- Live bus of a 48 V power unit: takes 400 A from a riser at the right and shares it among three users.
- Datum: x from the centre line, y from the unit's front, z from the steel deck below.
- Riser: underside at z 56.5, 52 mm wide, two M8 bolts from above at x 155 and 181, y 263.
- Three insulating posts: tops at z 20, M6 threads at x -150, -25 and 125, y 205.
- Three user shunts lie on top, one M8 bolt each from above, at x -180, -113 and -46, y 205; up to 375 A each, 400 A in all.
- A 32 A link, one M6 bolt from above, at x -206, y 205.
- Contactor bodies in front reach back to y 176.
- Stay at or below 3.5 A/mm², 5 at joints. Build rate: 3,000 a year.

All users' current enters at one end, so the worst place is the first user's bolt hole. A 40 x 4 mm copper bar has 2.5 A/mm² in the run and 400/((40 - 10.5) x 4) = 3.4 there. It lies 9 mm behind the contactors.

The riser is well above the posts. I take a 52 mm wide tongue off the back of the bar and lift it 32.5 mm with two bends, so its top meets the riser at z 56.5 with no separate joint piece.

Every bolt into a user's shunt, the link or the riser comes from above, and the underside can't be reached once the bar is in. So those holes take pressed-in nuts, and only the three over the posts are plain 6.6 mm.

The bar is laser-cut, bent, drilled for the nuts, brushed and tinned.

The model, in CadQuery:

```python
"""Main bar. Negative bus; z = 0 is the bar's underside, 20 mm above the deck"""

import cadquery as cq

FLOORS = [1, 43.5, 86, 131.5]               # top faces of base and decks
WIDE = 30
NARROW = 18.5
SLIM = 14
GAP = 7
USER_W = 3 * WIDE + 2 * NARROW
ROW_END = 216
USER_X = [SLIM - ROW_END, SLIM - ROW_END + USER_W + GAP]
LOWER, UPPER = FLOORS[2:]
CU, CU_R = 4, 2.5                           # thickness and corner radius
SPACER_H = 11
COMB_Z = SPACER_H
TAIL_X = 22
CONTACTOR_X = [USER_X[0] + TAIL_X, USER_X[1] + TAIL_X, (USER_X[0] + USER_X[1]) / 2 + TAIL_X]
TAIL_TOP = UPPER + COMB_Z + CU
RISER = {"plus": (108, 42), "minus": (168, 52)}     # middle, width
MAIN_JOINT_Y = 263
INSULATOR_H = 20
INSULATOR_X = (-150, -25, 125)
MAIN_Y, MAIN_W, MAIN_Z = 205, 40, LOWER + INSULATOR_H
COMMON_X = -206
CLINCH = {3: (4.2, 6.3, 1.5), 4: (5.4, 7.9, 2), 5: (6.4, 8.7, 2), 6: (8.7, 11, 4), 8: (10.5, 12.7, 5.5)}   # hole, body, height
CLEAR = {3: 3.4, 4: 4.5, 5: 5.5, 6: 6.6, 8: 9}


def joggle(x, width, start, y, rise, end):
    """Two bends that lift a bar by rise as it runs on in +y; its web begins at y."""
    return (
        cq.Workplane("YZ", origin=(x, 0, 0))
        .moveTo(start, 0)
        .lineTo(y - CU, 0)
        .tangentArcPoint((2 * CU, 2 * CU))
        .lineTo(y + CU, rise - CU)
        .tangentArcPoint((CU, CU))
        .lineTo(end, rise)
        .lineTo(end, rise + CU)
        .lineTo(y + 2 * CU, rise + CU)
        .tangentArcPoint((-2 * CU, -2 * CU))
        .lineTo(y, 2 * CU)
        .tangentArcPoint((-CU, -CU))
        .lineTo(start, CU)
        .close()
        .extrude(width / 2, both=True)
    )


def pair(middle, width):
    return [middle - width / 4, middle + width / 4]


middle, width = RISER["minus"]
web, rise = MAIN_Y + MAIN_W / 2 + 9, TAIL_TOP - 2 * CU - MAIN_Z
x0, x1 = 1 - ROW_END, middle + width / 2

result = (
    cq.Workplane("XY")
    .moveTo((x0 + x1) / 2, MAIN_Y)
    .rect(x1 - x0, MAIN_W)
    .extrude(CU)
    .union(joggle(middle, width, MAIN_Y, web, rise, MAIN_JOINT_Y + 13))
    .edges("|Z")
    .filter(lambda e: abs(e.Length() - CU) < 0.001)
    .fillet(CU_R)
    .pushPoints([(x, MAIN_Y) for x in CONTACTOR_X] + [(x, MAIN_JOINT_Y) for x in pair(middle, width)])
    .circle(CLINCH[8][0] / 2)
    .cutThruAll()
    .pushPoints([(x, MAIN_Y) for x in INSULATOR_X])
    .circle(CLEAR[6] / 2)
    .cutThruAll()
    .pushPoints([(COMMON_X, MAIN_Y)])
    .circle(CLINCH[6][0] / 2)
    .cutThruAll()
)
```
